The cabinet of our workshop compressor needs a top that lets the cooling air out and keeps the noise in. It must lift off when the cooler is blown out.

Datum: the tops of the side walls, the cabinet's left face and the middle of its depth. The cabinet is 785 mm wide and 620 mm deep.

- **Side walls:** both offer flanges to rest on, 22 mm wide at the left and 25 mm at the right.
- **Cooler:** air leaves its face, 160 x 438 mm, centred 107.5 mm from the left. Its mounting flange, 436 mm long, lies on the left wall. With its screws it stands 6 mm above the walls.
- **Screws:** two 4.2 mm tapping screws come up through the right wall's flange, 14 mm from the right face, 60 mm forward and 240 mm rearward of the middle. Two more hold the left half: they come up into the feet of a duct wall, which is spot-welded under the roof 190 mm from the left face. Two end walls, welded on 262 mm forward and rearward of the middle, shut the vents off from the fan.
- **Sound foam:** 535 x 566 x 12 mm, glued underneath at the right.

The van leaves 220 mm of height. Yearly need: 800.

Air must leave as freely as it comes through the cooler, so the vents set the layout. There are 24 openings of 35 x 80 mm over the cooler, 67,200 mm² in all. That is 96% of the cooler's face of 160 · 438 = 70,080 mm², so the roof hardly throttles the flow. The bars between them are 5 and 8 mm wide.

A flat lid would lie on the cooler's flange and screws. The roof is therefore a hood 55 mm deep, of 1 mm DC01, laser-cut, folded and powder-coated. The folded sides also stiffen the thin top.

Lips 25 mm wide turn inward at left and right and rest on the side walls. The left lip is interrupted for 438 mm, which lets the cooler's 436 mm flange lie between its two halves. In the right lip, 3.2 mm holes take the tapping screws from below, so no screw shows. The lips are folded first and the sides last, with a gooseneck punch.

The model, in build123d:

```python
"""Roof. The origin lies 655 below the tops of the side walls, in the cabinet's left face and the middle of its depth; the front is toward -y."""

from build123d import *

X, Y, Z = Vector(1, 0, 0), Vector(0, 1, 0), Vector(0, 0, 1)


def on(point, z_dir=Z, x_dir=None):
    """The place at a point whose z axis runs along z_dir."""
    z_dir = Vector(z_dir).normalized()
    x_dir = x_dir if x_dir is not None else Y if abs(z_dir.X) > 0.5 else X
    return Plane(Vector(point), x_dir, z_dir).location


def spaced(count, pitch):
    return [pitch * (k - (count - 1) / 2) for k in range(count)]


HALF = 310
CAB_W = 785
WALL_H = 655
ROOF_H = 55
PANEL_T = 1
BAFFLE_T = 1.5
LIP = 25
VENT_X, VENT, VENT_PITCH, VENT_COUNT = 97, (35, 80), (40, 88), (4, 6)
BOX_BACK = -110
BAFFLE_X = 190
PILOT = 3.2
CORE_L = 438
SIDE_T = 2
COOLER_SCREWS = (192, 380)
COOLER_X = 107.5
RAIL_SCREWS = 110
INTERLOCK_AT = (730, -267, WALL_H - PANEL_T - 17)
INTERLOCK_SIZE = (22, 34, 26)
INTERLOCK_SCREWS = 34
DRYER_W = 350
DRYER_D = 500
GRILLE_X = 160
GRILLE_Z = 126
CONSOLE_Z = (281, 420)
DISPLAY_AT = (115, 370)
COIL_FINS = 127
COIL_FIN_PITCH = 2
COIL_FIN_T = 0.2
COIL_W = (COIL_FINS - 1) * COIL_FIN_PITCH + COIL_FIN_T
END_PLATE_H = 250
SHROUD_Y = 70
COIL_SCREW, SHROUD_SCREW_Y, SHROUD_SCREWS, DRYER_FAN_Y, DRYER_FAN_SCREWS = (12, 56), SHROUD_Y - 13, 190, 125, 104
HANGER_X = 297.5
HANGER_Z = 214
SHELF_Z = END_PLATE_H + 2 * PANEL_T
BLOCK_X = 205
BLOCK_Y = 35
FUSE_X = 85
FUSE_SCREWS = 26
SCREW_Z, SCREW_EDGE = (70, 585), 13
CABINET_SCREWS = {
    "box side": (X, [(CAB_W, BOX_BACK - 15, z) for z in (40, 640)]),
    "rear left": (-X, [(0, HALF - SCREW_EDGE, z) for z in SCREW_Z]),
    "rear right": (X, [(CAB_W, HALF - SCREW_EDGE, z) for z in SCREW_Z]),
    "cooler left": (Z, [(COOLER_X - COOLER_SCREWS[0] / 2, s * COOLER_SCREWS[1] / 2, WALL_H + SIDE_T) for s in (-1, 1)]),
    "cooler right": (Z, [(COOLER_X + COOLER_SCREWS[0] / 2, s * COOLER_SCREWS[1] / 2, WALL_H + SIDE_T) for s in (-1, 1)]),
    "interlock": (-Z, [(INTERLOCK_AT[0] + x, INTERLOCK_AT[1] + INTERLOCK_SIZE[2] / 2, WALL_H - PANEL_T - 2) for x in (-INTERLOCK_SCREWS / 2, INTERLOCK_SCREWS / 2)]),
    "roof right": (-Z, [(CAB_W - 14, y, WALL_H - PANEL_T) for y in (-60, 240)]),
    "roof left": (-Z, [(BAFFLE_X + 16, y, WALL_H - BAFFLE_T) for y in (-255, 255)]),
}
DRYER_SCREWS = {
    "cover left": (-X, [(0, y, z) for y in (14, DRYER_D - 13) for z in (28, 330)]),
    "cover right": (X, [(DRYER_W, y, z) for y in (14, DRYER_D - 13) for z in (28, 330)]),
    "console": (-Y, [(DISPLAY_AT[0] + 3, 0, CONSOLE_Z[1] - 11)]),
    "drain bracket": (Y, [(HANGER_X + x, DRYER_D, HANGER_Z) for x in spaced(2, 57)]),
    "coil foot": (Z, [(GRILLE_X + s * (COIL_W / 2 + COIL_SCREW[0]), COIL_SCREW[1], 2 * PANEL_T) for s in (-1, 1)]),
    "coil top": (Z, [(GRILLE_X + s * (COIL_W / 2 + COIL_SCREW[0]), COIL_SCREW[1], SHELF_Z) for s in (-1, 1)]),
    "shroud left": (-X, [(GRILLE_X - COIL_W / 2 - 2 * PANEL_T, SHROUD_SCREW_Y, GRILLE_Z + z) for z in spaced(2, SHROUD_SCREWS)]),
    "shroud right": (X, [(GRILLE_X + COIL_W / 2 + 2 * PANEL_T, SHROUD_SCREW_Y, GRILLE_Z + z) for z in spaced(2, SHROUD_SCREWS)]),
    "block": (Z, [(BLOCK_X + x, BLOCK_Y, SHELF_Z + 1) for x in spaced(2, RAIL_SCREWS)]),
    "fuse": (Z, [(FUSE_X + x, BLOCK_Y, SHELF_Z + 2) for x in spaced(2, FUSE_SCREWS)]),
    "fan foot": (Z, [(GRILLE_X + x, DRYER_FAN_Y, PANEL_T + 2) for x in spaced(2, DRYER_FAN_SCREWS)]),
}


def block(x0, x1, y0, y1, z0, z1, mode=Mode.ADD):
    add(Solid.make_box(x1 - x0, y1 - y0, z1 - z0, Plane((x0, y0, z0))), mode=mode)


def boss(d, points, way, length, mode=Mode.ADD):
    add([Solid.make_cylinder(d / 2, length, Plane(on(p, way))) for p in points], mode=mode)


def bore(d, points, way, depth):
    """Through holes, or blind ones with a flat floor."""
    boss(d, points, way, depth, Mode.SUBTRACT)


def pad(size, radius, place, height, mode=Mode.ADD, taper=0, pitch=(0, 0), count=(1, 1)):
    """A rectangle with round corners, or a grid of them, raised from a place."""
    with BuildSketch(mode=Mode.PRIVATE) as outline:
        RectangleRounded(*size, radius) if radius else Rectangle(*size)
    solid = extrude(outline.sketch, height, taper=taper, mode=Mode.PRIVATE).solid()
    add([place * cell * solid for cell in GridLocations(*pitch, *count).local_locations], mode=mode)


def cutout(size, radius, place, depth, **grid):
    pad(size, radius, place, depth, Mode.SUBTRACT, **grid)


def flange(a, b, out, up, t, leg, wings=(0, 0)):
    """A square bend of inside radius t round the outside corner a-b. The sheet arrives along out and leaves along up; wings lengthen the leg past a and b."""
    a, b = Vector(a), Vector(b)
    along, length = (b - a).normalized(), (b - a).length
    with BuildSketch(Plane(a, out, out.cross(up))) as bend:
        with Locations((-2 * t, 2 * t)):
            Circle(2 * t)
            Circle(t, mode=Mode.SUBTRACT)
            Rectangle(2 * t, 2 * t, align=(Align.MIN, Align.MAX), mode=Mode.INTERSECT)
    extrude(bend.sketch, length, dir=along)
    with BuildSketch(Plane(a - along * wings[0] + up * 2 * t, out, out.cross(up))) as flat:
        Rectangle(t, leg - 2 * t, align=(Align.MAX, Align.MIN))
    extrude(flat.sketch, length + sum(wings), dir=along)


def tray(low, high, up, t, legs, closed=False):
    """A sheet whose outer face spans low to high, with flanges folded toward up.
    legs: {"+x": leg, or (leg, from, to) if it is shorter than its edge}; closed: the flanges meet at the corners."""
    axes = dict(zip("xyz", (X, Y, Z)))
    normal = next(n for n in axes if abs(axes[n].dot(up)) > 0.5)
    outer = {n: (low[k], high[k]) for k, n in enumerate(axes)}
    flat = {n: (a + 2 * t * ("-" + n in legs), b - 2 * t * ("+" + n in legs)) for n, (a, b) in outer.items()}
    flat[normal] = sorted((outer[normal][0], outer[normal][0] + t * up.dot(axes[normal])))
    block(*flat["x"], *flat["y"], *flat["z"])
    for (sign, side), leg in legs.items():
        edge = next(n for n in axes if n not in (side, normal))
        leg, start, end = leg if isinstance(leg, tuple) else (leg, *flat[edge])
        corner = axes[normal] * outer[normal][0] + axes[side] * outer[side][sign == "+"]
        wings = [(t - 0.2) * (closed and s + edge in legs) for s in "-+"]
        flange(corner + axes[edge] * start, corner + axes[edge] * end, axes[side] * (1 if sign == "+" else -1), up, t, leg, wings)


def screw_holes(d, *uses, shift=(0, 0, 0)):
    for use in uses:
        head, points = {**CABINET_SCREWS, **DRYER_SCREWS}[use]
        bore(d, [Vector(p) + Vector(shift) for p in points], -head, 8)


t, top = PANEL_T, WALL_H + ROOF_H
with BuildPart() as p:
    tray((0, -HALF, top), (CAB_W, HALF, top), -Z, t, {**dict.fromkeys(("-x", "+x"), ROOF_H - 2 * t), "-y": ROOF_H, "+y": ROOF_H}, closed=True)
    block(0, t, 1 - CORE_L / 2, CORE_L / 2 - 1, WALL_H, WALL_H + 2 * t)
    for side in (-1, 1):  # lips that rest on the side walls, with room for the cooler's flange between the left ones
        flange((0, side * CORE_L / 2, WALL_H), (0, side * (HALF - 2 * t), WALL_H), -Z, X, t, LIP)
    flange((CAB_W, 2 * t - HALF, WALL_H), (CAB_W, HALF - 2 * t, WALL_H), -Z, -X, t, LIP)
    cutout(VENT, 2, on((VENT_X, 0, top), -Z), t, pitch=VENT_PITCH, count=VENT_COUNT)
    screw_holes(PILOT, "roof right")

result = p.part
```
